- The window of an underwater camera that tilts up and down behind it. It must not bend the picture as the camera turns.
- Datum: the flat face of the metal flange that it seals against, z forward.
- Camera: tilts about a line through the axis at z = 4, and sweeps a radius of 35 mm.
- Flange: 82 mm opening. A face O-ring of 2 mm cord lies in a groove from 86.3 to 91.7 mm diameter.
- Clamp ring: recess 97.4 mm in diameter, with a lip of 91 mm bore that bears at z = 4.
- Load: 1.0 MPa outside, at 100 m depth.
- Salt water, sun, scrapes from concrete and piles.
- 200 a year.

Whatever its tilt, the camera should look squarely through the same curve. The dome is therefore half a sphere centred on the tilt axis, 4 mm in front of the flange. An inner radius of 41 mm leaves 6 mm round the moving camera.

Clear acrylic is injection moulded, so dome and clamping rim come out as one piece. The wall is an even 4 mm, and so is the rim. Pressure puts 1.0 x 43/(2 x 4) = 5.4 MPa of compression into the wall.

The rim is 97 mm across, enough to cover the O-ring groove and fit the clamp's recess. Its edges have 2° draft. One side has a small flat, 47.9 mm from the axis, where the gate is cut off. The stub stays inside the rim's circle, so it can't foul the recess.

The part in CadQuery (millimetres):

```python
"""Dome."""

import math
import cadquery as cq

DOME_R, DOME_WALL, DOME_RIM, DOME_RIM_D = 45, 4, 4, 97
DOME_FLAT = 47.9  # the gate's stub stays inside the rim's circle
DRAFT = 1


def lean(height, angle=DRAFT):
    return height * math.tan(math.radians(angle))


inner = DOME_R - DOME_WALL
c45 = math.cos(math.radians(45))

dome = (
    cq.Workplane("XZ")
    .moveTo(inner, DOME_RIM)
    .lineTo(inner + lean(DOME_RIM, 2), 0)
    .lineTo(DOME_RIM_D / 2, 0)
    .lineTo(DOME_RIM_D / 2 - lean(DOME_RIM, 2), DOME_RIM)
    .lineTo(DOME_R, DOME_RIM)
    .threePointArc((DOME_R * c45, DOME_RIM + DOME_R * c45), (0, DOME_RIM + DOME_R))
    .lineTo(0, DOME_RIM + inner)
    .threePointArc((inner * c45, DOME_RIM + inner * c45), (inner, DOME_RIM))
    .close()
    .revolve(360, (0, 0), (0, 1))
)
flat = cq.Workplane("YZ").workplane(offset=DOME_FLAT).rect(DOME_RIM_D, DOME_RIM_D).extrude(DOME_RIM)

result = dome.cut(flat)
```
